A cover is needed for the inner side of a rover's wheel arm, where the motor's lead leaves its housing. Take the wheel axis as datum, with a centreline running toward the arm's pivot. The arm ends in a 64 mm disc with a 41 mm opening, and its neck is 20 mm wide. Six M3 screws stand on a 52 mm circle, the first two 30 degrees either side of the centreline; a seventh is on the centreline at 70 mm. The 4 mm lead lies in an open channel 5 mm wide, which ends about 58 mm out, and must come out there toward the pivot. A latch begins at 94 mm. Expect sand and light knocks from stones, but no structural load. The yearly need is eight.

Everything to be covered lies in one plane, so a flat piece does the job. It is laser-cut from 1.52 mm 5052 sheet, which needs no tooling for eight a year, and anodised black.

A 64 mm disc matches the arm's end and closes the 41 mm opening. A tail 20 mm wide follows the neck to 85 mm from the wheel axis. That reaches past the seventh screw and leaves 9 mm to the latch. The corners where disc and tail meet have 3.5 mm fillets.

The lead comes out through a slot 8 mm wide, between 34 and 60 mm from the axis. It is wider than the channel, so the 4 mm lead has 2 mm free on each side as it bends out, and 6 mm of metal remains on each side. On its way toward the pivot the lead can still touch the slot's end. The slot's edges are drawn square and must be rounded by about 0.3 mm on both faces before anodising. The seven screw holes are 3.4 mm.

The cap alone doesn't keep sand out, because the slot opens into the channel and the lead doesn't fill it. A bead of silicone round the lead, laid in the channel 32 mm from the axis just before the cap goes on, closes the way to the motor.

The part in FreeCAD (millimetres):

```python
"""Inboard cap. The origin is the arm's pivot; the wheel axis stands at X = 180."""

import FreeCAD as App
import Part
from FreeCAD import Vector
from math import cos, radians, sin, sqrt

M3_CLEAR = 3.4
FOOT_CIRCLE = 52
STRUT_L = 180
STRUT_W = 20
STRUT_DISC = 64
STRUT_FILLET = 3.5
STRUT_DOWN = 30
CAP_T, CAP_TAIL, CAP_SCREW_R = 1.52, 85, 110
CHANNEL_R = 124
CHANNEL_W = 5
OUTLET_L = 18


def polar(r, angle):
    return r * cos(radians(angle)), r * sin(radians(angle))


def circle_of(d, count, start=0):
    return [polar(d / 2, start + 360 * k / count) for k in range(count)]


def punch(shape, points, d):
    return shape.cut([Part.makeCylinder(d / 2, CAP_T + 2, Vector(x, y, -1)) for x, y in points])


FOOT_SCREWS = [(STRUT_L + x, y) for x, y in circle_of(FOOT_CIRCLE, 6, STRUT_DOWN)]

# Disc and tail in one outline
w = STRUT_W / 2
neck = STRUT_L - sqrt((STRUT_DISC / 2) ** 2 - w ** 2)
tail = STRUT_L - CAP_TAIL
disc = Part.Arc(Vector(neck, -w, 0), Vector(STRUT_L + STRUT_DISC / 2, 0, 0), Vector(neck, w, 0))
sides = Part.makePolygon([Vector(neck, w, 0), Vector(tail, w, 0), Vector(tail, -w, 0), Vector(neck, -w, 0)])
outline = Part.Wire([disc.toShape(), *sides.Edges])
cap = Part.Face(outline).extrude(Vector(0, 0, CAP_T))

# The upright edges: two at the tail's end, two where it meets the disc
corners = [e for e in cap.Edges if abs(e.Length - CAP_T) < 0.01]
cap = cap.makeFillet(STRUT_FILLET, corners)

cap = punch(cap, [*FOOT_SCREWS, (CAP_SCREW_R, 0)], M3_CLEAR)

# Outlet slot
r = (CHANNEL_W + 3) / 2
x0, x1 = CHANNEL_R, CHANNEL_R + OUTLET_L
slot = Part.Wire([
    Part.LineSegment(Vector(x0, -r, -1), Vector(x1, -r, -1)).toShape(),
    Part.Arc(Vector(x1, -r, -1), Vector(x1 + r, 0, -1), Vector(x1, r, -1)).toShape(),
    Part.LineSegment(Vector(x1, r, -1), Vector(x0, r, -1)).toShape(),
    Part.Arc(Vector(x0, r, -1), Vector(x0 - r, 0, -1), Vector(x0, -r, -1)).toShape(),
])
cap = cap.cut(Part.Face(slot).extrude(Vector(0, 0, CAP_T + 2)))

result = cap
Part.show(result)
```
